- Seals the top and bottom edges of an incubator's door, and holds the magnet strip that keeps the door shut.
- The seal's centre line is a rectangle of 604 x 892 mm; this part makes the 604 mm sides. It meets the upright sides at 45 degrees.
- Datum: the door's inner face. A channel there has a mouth 4 mm wide between lips 0.8 mm thick. Inside, it is 7.2 mm wide and reaches 5 mm deep.
- The cabinet's steel front is nominally 11 mm from the datum, with some scatter.
- Magnet strip: 9 x 3 mm.
- Users must be able to replace the seal by hand.
- 0 to 60 °C, condensate, 70% ethanol; opened many times a day.
- 2,000 a year.

Fixing, flexing and sealing can all be done by one constant section, so this is an extrusion in EPDM, which stays elastic in the cold and tolerates ethanol. It is cut to 604 mm on the centre line with 45 degree ends. The upright sides can come from the same die.

A hollow dart, 6.4 mm across its barbs, folds through the 4 mm mouth and catches under the lips. It pushes in and pulls out by hand. A 16 mm foot covers the mouth.

Above the foot, thin bellows let the head follow the steel front when the gap varies. The head's pocket is 9.4 x 3.4 mm, so the magnet slides in. Only 0.5 mm of rubber separates it from the steel, because the pull falls quickly with distance.

On the chamber side a lip stands 12.6 mm high when free. The 11 mm gap presses it down as a second seal.

The model, in OpenSCAD:

```openscad
// Short gasket.

$fn = 96;

W = 650;
DOOR_H = 918;
GASKET_INSET = [23, 13];  // from the door's edges to the seal's centre line: at the sides, at top and bottom
GASKET_HALF = [[0.8, -4.5], [3.2, -1], [1.9, -1], [1.9, 0], [8, 0], [8, 1], [5, 1], [8, 4.1], [5.2, 6.9]];  // dart, foot, bellows
GASKET_HEAD = [[5.2, 11.3], [-5.2, 11.3], [-5.2, 10.5], [-7.5, 12.6], [-7.8, 12.2], [-5.2, 9.8]];  // magnet's face, inward lip
GASKET_HOLLOWS = [
    [[4.4, 1], [7.3, 4.1], [4.6, 6.9]],    // bellows
    [[4.7, 7.4], [4.7, 10.8]],             // magnet pocket
    [[0.4, -3.6], [1.2, -2], [1.2, 0.3]],  // dart
];
GASKET = [W - 2 * GASKET_INSET[0], DOOR_H - 2 * GASKET_INSET[1]];

function mirrored(half, middle = []) =
    concat(half, middle, [for (i = [len(half) - 1 : -1 : 0]) [-half[i][0], half[i][1]]]);

// One side of a frame, along x, with the frame's outside toward +y.
// The section is drawn with its x across the side and its y up.
module mitred(length) {
    reach = 10;  // past the section across; twice this is past it up and down
    intersection() {
        rotate([90, 0, 90])
            linear_extrude(height = 2 * length, center = true)
                children();
        linear_extrude(height = 4 * reach, center = true)
            polygon([
                [-length / 2 + reach, -reach],
                [length / 2 - reach, -reach],
                [length / 2 + reach, reach],
                [-length / 2 - reach, reach],
            ]);
    }
}

module section() {
    difference() {
        polygon(mirrored(GASKET_HALF, GASKET_HEAD));
        for (hollow = GASKET_HOLLOWS)
            polygon(mirrored(hollow));
    }
}

length = GASKET[0];

mitred(length) section();
```
